The fork that tensions a track slides in the end of a side beam, and this is its sliding member. Datum: the centre of its front end, which is welded to a 20 mm cross plate.

The beam's bore is 64 wide and 104 high. Plastic pads, 32 across with 16 mm pegs 5.5 long, do the sliding; their thickness will suit the gap, and 7 mm is about right. They stand in two rings, 130 and 530 from the front: two on each side, 19 above and below centre, and one each on top and bottom.

A spring pushes on the cross plate with up to 27 kN, 115 to one side and 25 up. The track pulls back equally on the centre line, and down with 3 kN, 155 ahead of the datum. Mud gets in. 600 a year.

The offset spring puts 27 kN x 115 = 3.1 kN m sideways on this tube, all of it as far as the first ring of pads. A closed section suits that, and 90 x 50 x 6 hollow section leaves 7 all round in the beam's bore.

At the first ring the peg holes weaken the walls. The section modulus there is about 14,200 mm³, so the sideways couple gives some 220 MPa. The upright moment, 27 x 25 plus 3 x 285, or about 1.5 kN m, adds around 60 near the corners. That makes 280 MPa against 355, reached only with the spring at its stop, so I choose S355 and would not go thinner.

It is sawn to 560, so the last pads lie wholly on the tube with 14 to spare. The twelve peg holes of 16 are drilled and reamed in a jig, because the pads are pressed in.

The part in OpenSCAD (millimetres):

```openscad
// Fork tube. Stands 7 clear of the beam all round, and slides on its pads.

$fn = 96;

SLIDER_W = 50;
SLIDER_H = 90;
SLIDER_WALL = 6;
SLIDER_R = 9;
SLIDER_L = 560;
SLIDE_PAD_PEG = [16, 5.5];
SLIDE_PAD_ZS = [130, 530];  // two rings of pads, from the front end
SLIDE_PAD_Y = 19;           // on each side, two pads lie above each other
SIDES = [-1, 1];
eps = 0.01;

module rounded_rectangle(width, height, radius) {
    offset(r = radius)
        square([width - 2 * radius, height - 2 * radius], center = true);
}

// The section of a rectangular hollow section.
module tube(width, height, wall, radius) {
    difference() {
        rounded_rectangle(width, height, radius);
        rounded_rectangle(width - 2 * wall, height - 2 * wall, radius - wall);
    }
}

module peg_hole() {
    translate([0, 0, -eps])
        cylinder(h = 2 * SLIDER_WALL + eps, d = SLIDE_PAD_PEG[0]);
}

module slide_pad_holes() {
    for (z = SLIDE_PAD_ZS, way = SIDES) {
        for (up = [-SLIDE_PAD_Y, SLIDE_PAD_Y])
            translate([way * SLIDER_W / 2, up, z])
                rotate([0, -90 * way, 0])
                    peg_hole();
        translate([0, way * SLIDER_H / 2, z])
            rotate([90 * way, 0, 0])
                peg_hole();
    }
}

module slider() {
    difference() {
        linear_extrude(height = SLIDER_L)
            tube(SLIDER_W, SLIDER_H, SLIDER_WALL, SLIDER_R);
        slide_pad_holes();
    }
}

slider();
```
